A laser pointer shows the operator where the weld will run, and it needs a holder on the torch. The place is the torch's nozzle extension, a bare metal tube of 22 mm diameter that carries welding current. The pointer must not touch that current.

Datum is the tube's axis at the holder's mid-height. The pointer hangs on an arm with an M6 stud 11 mm long, square to the tube; the arm's shoulder bears 25 mm from the axis. Arm and pointer weigh 0.16 kg, about 80 mm out. Other clamps sit 81 mm above and 42 mm below. The holder must slide and turn on the tube for setting, then stay put. It works near the arc, in flux dust. 30 a year.

The holder has to grip a live tube and keep the pointer insulated from it. A slit collar milled from phenolic laminate does both in one piece, and stands the warmth near the arc better than common plastics.

The block is 52 x 34 x 20 mm with a 22 mm bore. On one side a 3 mm slit runs into the bore, and an M6 screw across it, 18.5 mm from the axis, draws the collar tight. One side of its hole is 6.6 mm, the other is threaded. Loosened, the collar slides and turns.

Opposite the slit the face lies 25 mm from the axis, where the arm's shoulder bears. A threaded hole runs 14 mm in to the bore. The 11 mm stud therefore ends 3 mm short of the live tube. The pointer's weight gives only about 0.13 N m, so a height of 20 mm is ample.

CAD program (OpenSCAD, mm):

```openscad
// Torch collar. A slit clamp of laminate, which keeps the pointer clear of the welding current.

$fn = 96;

CLEAR_M6 = 6.6;
SCREW_D = 6;
NOZZLE_D = 22;
COLLAR_X = [-27, 25];
COLLAR_W = 34;
COLLAR_H = 20;
COLLAR_R = 3;
COLLAR_SLIT = 3;
COLLAR_SCREW = -18.5;
eps = 0.01;

// x and y are pairs [from, to].
module rectangle(x, y, r = 0) {
    translate([x[0] + r, y[0] + r])
        offset(r = r)
            square([x[1] - x[0] - 2 * r, y[1] - y[0] - 2 * r]);
}

module profile() {
    difference() {
        rectangle(COLLAR_X, [-COLLAR_W / 2, COLLAR_W / 2], COLLAR_R);
        circle(d = NOZZLE_D);
        translate([COLLAR_X[0] - eps, -COLLAR_SLIT / 2])
            square([-COLLAR_X[0] + eps, COLLAR_SLIT]);
    }
}

module drill(at, turn, d, depth) {
    translate(at)
        rotate(turn)
            cylinder(d = d, h = depth);
}

difference() {
    linear_extrude(height = COLLAR_H, center = true)
        profile();
    drill([COLLAR_SCREW, 0, 0], [90, 0, 0], CLEAR_M6, COLLAR_W);
    drill([COLLAR_SCREW, 0, 0], [-90, 0, 0], SCREW_D, COLLAR_W);
    drill([0, 0, 0], [0, 90, 0], SCREW_D, COLLAR_X[1] + eps);
}
```
